This shaft links a gear below to a propeller above, on a toy flown outdoors, often in wet grass. Heights count from the lower bearing's underside.

- Two ball bearings of 3 mm bore, from 0 to 2.5 and from 24.5 to 27.
- Gear hub: plastic, 2.94 mm bore, from -5.5 to 0, pressed on for good.
- Propeller: 3.05 mm bore that ends on a shoulder at +38.5. Over the last 1.7 mm a key fills one side of the bore, from 0.55 mm off the axis outward. A 1.4 mm screw crosses at +34, square to the key's face; it threads into the plastic only.
- The owner must be able to draw the shaft out downward with its gear, by hand.
- Peak 22 mN m, 1.4 N of lift, 6,000 rpm.
- Light. 180,000 a year.

The loads are small: 22 mN m gives about 5 MPa of shear in a tube of 3 mm outside and 2 mm inside. A hard-drawn stainless tube therefore does the work of a solid rod at just over half the weight, and doesn't rust.

It is ground to 2.99 mm, which slides through the 3 mm bearings by hand. Only the gear is a press fit. For that the lower 5 mm is knurled on the lathe.

The length is 44 mm, from the gear's lower end to the propeller's shoulder. On the last 2 mm a flat lies 0.5 mm from the axis and opens one side of the tube. The propeller's key rests on it, which drives the propeller and turns its screw holes into line. The 1.6 mm cross hole lets the 1.4 mm screw pass freely. Flat and hole are cut in one clamping so that they agree. Both ends have 0.2 mm chamfers.

The part in build123d (millimetres):

```python
"""Rotor shaft. Knurled at the foot for the gear, with a flat and a plain cross hole for the propeller. It pulls out downward with its gear, as a spare.

Drawn upward from its foot, which is at -5.5 in the brief. GEAR_HUB_Z and CROSS_Z count from the floor the toy stands on, 32 below the lower bearing's underside."""

from build123d import *

GEAR_HUB_Z = 26.5
BEARING_BORE = 3
SHAFT_D, SHAFT_BORE, SHAFT_L, SHAFT_Z = BEARING_BORE - 0.01, 2, 44, GEAR_HUB_Z   # a tube that slides through both bearings
SHAFT_CHAMFER = 0.2
FLAT_Y = 0.5
FLAT_L = 2
CROSS_Z = 66
CROSS_HOLE = 1.6
ON_BASE = (Align.CENTER, Align.CENTER, Align.MIN)

with BuildPart() as shaft:
    Cylinder(SHAFT_D / 2, SHAFT_L, align=ON_BASE)
    chamfer(shaft.edges().filter_by(GeomType.CIRCLE), SHAFT_CHAMFER)
    Hole(SHAFT_BORE / 2)
    with Locations((0, FLAT_Y, SHAFT_L - FLAT_L)):
        Box(2 * SHAFT_D, SHAFT_D, FLAT_L, align=(Align.CENTER, Align.MIN, Align.MIN), mode=Mode.SUBTRACT)
    with Locations((0, 0, CROSS_Z - SHAFT_Z)):
        Cylinder(CROSS_HOLE / 2, 2 * SHAFT_D, rotation=(90, 0, 0), mode=Mode.SUBTRACT)

result = shaft.part
```
